Design a stiffener for the flat roof of a busway plug-in unit, a 1.52 mm steel sheet 1,067 mm long and 292 mm deep. We need 1,500 a year.

Positions: x from the roof's left end (seen from the busway), y from the rear wall's outer face, heights above the roof's top face.

- Stiffen the roof along its whole length against hands that press on it during fitting. None of the unit's weight hangs from it.
- Roof holes for 6.3 mm screws lie at x = 12, 324, 912 and 1,055, each at y = 116 and 195. The outer four lead into the end walls.
- The handle's hub sweeps back to y = 205, from 11 mm above the roof upward.
- Stay within the roof's length and 87 mm of height.
- Indoor use, in sight.

A flat sheet bends easily; depth makes it stiff. The channel is therefore a top-hat section, 25 mm high and 55 mm wide over its crown, with a foot on each side for the two rows of screws.

Crown and feet hold about 76 mm² each, some 11.7 mm from the middle: 2 × 76 × 11.7² = 21,000 mm⁴. The flat roof sheet has 292 × 1.52³ / 12 = 85 mm⁴.

It is DC01, 1.52 mm thick, laser cut, folded and powder coated. Four straight folds need no special tool.

The crown ends at y = 183, 22 mm behind the sweep of the handle's hub. Only the front foot reaches under the hub, to y = 207, and there it is one sheet thick. The length is 1,061 mm, 3 mm short of the case at each end. Eight 7 mm holes pass the 6.3 mm screws, and the end ones tie channel, roof and end walls together.

The model, in build123d:

```python
"""Top channel. Here z counts from the underside of the case, so the roof's top face lies at z = 533; x and y are the brief's."""

from build123d import *

UP = Vector(0, 0, 1)
SHEET = 1.52
CLEAR = 7
LENGTH = 1067
HEIGHT = 533
EDGE = 12
END_XS = (EDGE, LENGTH - EDGE)
TOP_SCREW_YS = (37, 116, 195, 274)
CHANNEL_YS, CHANNEL_XS, CHANNEL_H = TOP_SCREW_YS[1:3], (324, 912), 25


def facing(way, points):
    """Places whose z axis points that way."""
    return [Plane(Vector(point), z_dir=way).location for point in points]


CHANNEL_END_SCREWS = [(x, y, HEIGHT + SHEET) for x in END_XS for y in CHANNEL_YS]
CHANNEL_SCREWS = [(x, y, HEIGHT + SHEET) for x in CHANNEL_XS for y in CHANNEL_YS]


def holes(way, d, points, reach=8):
    """Round holes in the piece being built, to both sides of each point."""
    with Locations(*facing(way, points)):
        Cylinder(d / 2, 2 * reach, mode=Mode.SUBTRACT)


def bent(plane, line, thick, span, radius=None):
    """Sheet folded along a middle line, from span[0] to span[1] off the plane."""
    with BuildPart() as sheet:
        with BuildSketch(plane.offset(span[0])):
            with BuildLine():
                FilletPolyline(*line, radius=(radius or thick) + thick / 2)
            trace(line_width=thick)
        extrude(amount=span[1] - span[0], dir=plane.z_dir)
    return sheet.part


near, far = CHANNEL_YS
foot, top, side = HEIGHT + SHEET / 2, HEIGHT + CHANNEL_H - SHEET / 2, EDGE + SHEET / 2
with BuildPart() as channel:
    line = [(near - EDGE, foot), (near + side, foot), (near + side, top), (far - side, top), (far - side, foot), (far + EDGE, foot)]
    add(bent(Plane.YZ, line, SHEET, (3, LENGTH - 3)))
    holes(UP, CLEAR, CHANNEL_SCREWS + CHANNEL_END_SCREWS)

result = channel.part
```
